The lithium pouch of a small quadcopter lies loose on the cover of its bay. Two of these pieces, one near each end, keep it from rattling.
- Each fills the 2.25 mm between the top of the pouch and a fixed seat above it.
- The seat is 12 mm wide and runs 4.4 mm inward from the bay's end wall.
- The pouch is 17 mm wide with its long edges rounded by 2.5 mm. It ends 0.4 mm short of that wall.
- Air must pass over the middle of the pouch.
- The pouch weighs 4.6 g and falls 1.5 m with the craft, so the two share 0.07 J.
- Pouches vary in thickness and swell with age; nothing hard may press on them.
- The piece must stay put while the cell is changed.
- 400,000 a year.

A soft spring is what's wanted here, and foam is the cheapest one with no hard edge to hurt a pouch. I take it 3 mm thick, so the 2.25 mm gap squeezes it by a quarter. That keeps it pressing on a thin pouch and leaves it room to give when one swells.

Ordinary soft foam does not meet the fall when the craft lands on its back. From 2.25 mm down to 0.9 mm, where foam packs solid, the two pads give up 2 x 47.4 x 1.35 = 128 mm³, as the outer 0.2 mm of each hangs past the pouch's end. Soft foam pushes back with about 0.02 MPa, so they would take 0.003 J of the 0.07 J, and the pouch would get the rest as a knock. The sheet is therefore a urethane foam that stiffens in a blow, as used in impact padding. I order it to press with 0.05 MPa at most when slowly squeezed by a quarter, but to average at least 0.55 MPa when struck at 5.4 m/s: 0.55 x 128 = 70 N·mm, or 0.07 J.

The width is 12 mm, which is both the seat's width and the flat of the pouch: 17 less two rounded edges of 2.5. The length is 4.2 mm, 0.2 mm less than the seat, so it drops in without catching on the end wall and leaves the middle open to air.

It is die-cut from sheet with an adhesive face, which sticks to the seat and stays there when the cell comes out. The corners are rounded by 1 mm.

The model, in CadQuery:

```python
"""Cell pad. Foam over each end of the cell presses it on the cover, and leaves the cell's middle open to air.

Drawn unsqueezed: z = 0 is the face on the cell, and the top face sticks to the seat.
Urethane foam that stiffens in a blow: at most 0.05 MPa when slowly squeezed by a quarter,
at least 0.55 MPa on average when struck at 5.4 m/s.
"""

import cadquery as cq

PAD_W = 12
PAD_L = 4.2
PAD_T = 3
PAD_R = 1

pad = (
    cq.Workplane("XY")
    .rect(PAD_W, PAD_L)
    .extrude(PAD_T)
    .edges("|Z")
    .fillet(PAD_R)
)

result = pad
```
